On an off-road robot's wheel, stones can enter between the hub drum and the open inner edge of the rim, and this part, which turns with both at up to 30 rpm, keeps them out. The drum is 166 mm across at its inboard end, over which the part is fitted, and has a collar 186 mm across and 6 mm thick; measured from the collar's inboard face, the rim's edge lies 8 mm outboard, flares open to 190 mm and is 212 mm across outside. The tyre's side wall leaves room up to a diameter of 230 mm; the part meets mud, gravel and hosing but carries no load, and 36 are needed a year.

A flat ring is enough, since drum and rim turn together and nothing rubs. It is laser cut from 2 mm 5052 sheet, tumbled so that no sharp edge is left, and anodised against mud and washing water.

The bore is 167 mm, so the ring passes the 166 mm end of the drum and lies on the collar's inboard face. The outside is 212 mm, the same as the rim. It covers the flared opening by 11 mm all round, and only the 8 mm slot between ring and rim edge stays open. Larger stones are kept out, while water and mud can still drain.

Beyond the collar the sheet stands free for just 13 mm, so 2 mm is stiff enough against gravel.

Six 4.5 mm holes on a 177 mm circle take M4 screws into the collar, so a bent guard can be replaced without a new drum.

The part in CadQuery (millimetres):

```python
"""Stone guard. Covers the gap between drum and rim."""

import cadquery as cq

CLEAR = {3: 3.4, 4: 4.5, 5: 5.5, 6: 6.6, 8: 9.0, 10: 11.0}
RIM_D = 212
DRUM_D = 166
GUARD_T = 2
GUARD_PCD = 177

result = (
    cq.Workplane("XY")
    .circle(RIM_D / 2)
    .circle((DRUM_D + 1) / 2)
    .polarArray(GUARD_PCD / 2, 0, 360, 6)
    .circle(CLEAR[4] / 2)
    .extrude(GUARD_T)
)
```
